A plate of spring fingers, 6.35 thick and 235 wide, has to be held flat against the face of its holder. Design the piece that presses it there.

The holder's face is 240 wide. Its M8 threads are 14.5 mm below the plate's top edge, at 30 and 90 mm each side of the middle, and the plate has 9 mm holes to match. The plate's slits begin 29 below the top edge; your piece must leave them free. On the outside keep within 20 mm of the plate, and have no tall screw heads that could catch a carton.

The load is 370 N, 238 below the top edge, and pushes the plate away from the holder. Production is 150 a year.

The carton levers the plate off its holder about the top edge. That takes 370 x 238 / 14.5 = 6.1 kN, or 1.5 kN on each of the four M8 screws, and the piece must spread it along the plate.

A plain bar does this: 240 x 29 x 8, milled from 6061 plate. Its 29 mm height supports the plate right down to where the slits begin. The worst bending is at the outer screws, where 30 mm of bar overhangs: 25.3 N/mm x 30^2 / 2 = 11.4 N m, about 70 MPa across the hole and its seat.

The holes are 9 mm, with seats 15 wide and 3 deep for button heads. 5 mm of metal stay under each head, and the heads stand out only 1.4. The corners are rounded to 2.

CAD program (CadQuery, mm):

```python
"""Clamp bar. X runs along it and Y points up; the origin is the middle of the face on the plate, 14.5 below the plate's top edge."""

import cadquery as cq

CLEAR = {2.5: 2.9, 3: 3.4, 4: 4.5, 5: 5.5, 6: 6.6, 8: 9, 10: 11}
BAR_L, BAR_H, BAR_T, BAR_SEAT = 240, 29, 8, (15, 3)
COMB_SCREWS = (-90, -30, 30, 90)

bar = (
    cq.Workplane("XY")
    .box(BAR_L, BAR_H, BAR_T, centered=(True, True, False))
    .edges("|Z")
    .fillet(2)
    .faces(">Z")
    .workplane(origin=(0, 0, BAR_T))
    .pushPoints([(y, 0) for y in COMB_SCREWS])
    .cboreHole(CLEAR[8], *BAR_SEAT)
)

result = bar
```
